- What it does: keeps a drone's payload tray from sliding along the two 10 mm carbon rails that it hangs on.
- Where it sits: on a rail, between two rubber grommets whose facing lips are 20.6 mm apart and 16 mm across.
- One grommet belongs to the hub, the other to the tray. The tray must not rattle, yet the rubber must stay free to damp vibration.
- Room: flat plates lie 11 mm above and below the rail's axis.
- Load: up to 25 N along the rail.
- It slides on by hand after the tray's hanger and before the hub's, and must not scratch the tube.
- Dust, 0 to 55 °C; 200 a year.

The piece only has to fill a gap and push on rubber. Acetal turns cleanly from bar, slides on carbon without scratching it and weighs little.

Its length is 21 mm, 0.4 mm more than the gap. That squeezes the two lips slightly, which takes out the rattle and leaves most of the rubber's movement.

The outside is 15 mm, just inside the 16 mm lips, so the whole end face bears on rubber. The load spreads over 95 mm²: 25 N gives under 0.3 MPa. It also leaves 3.5 mm to the plates above and below.

The bore is 10.2 mm, loose enough to slide on by hand. The grommets hold the collar in place, so it needs no screw or clamp.

The part in CadQuery (millimetres):

```python
"""Rail collar."""

import cadquery as cq

HANGER_Y = 70
TRAY_HANGER_Y = 40
HANGER_T = 7
GROMMET_LIP = 1.2
COLLAR_D, COLLAR_BORE, COLLAR_SQUEEZE = 15, 10.2, 0.4  # four collars between the tray's hangers and the hub's lock the tray fore and aft
COLLAR_L = HANGER_Y - TRAY_HANGER_Y - HANGER_T - 2 * GROMMET_LIP + COLLAR_SQUEEZE

result = cq.Workplane("XY").circle(COLLAR_D / 2).circle(COLLAR_BORE / 2).extrude(COLLAR_L)
```
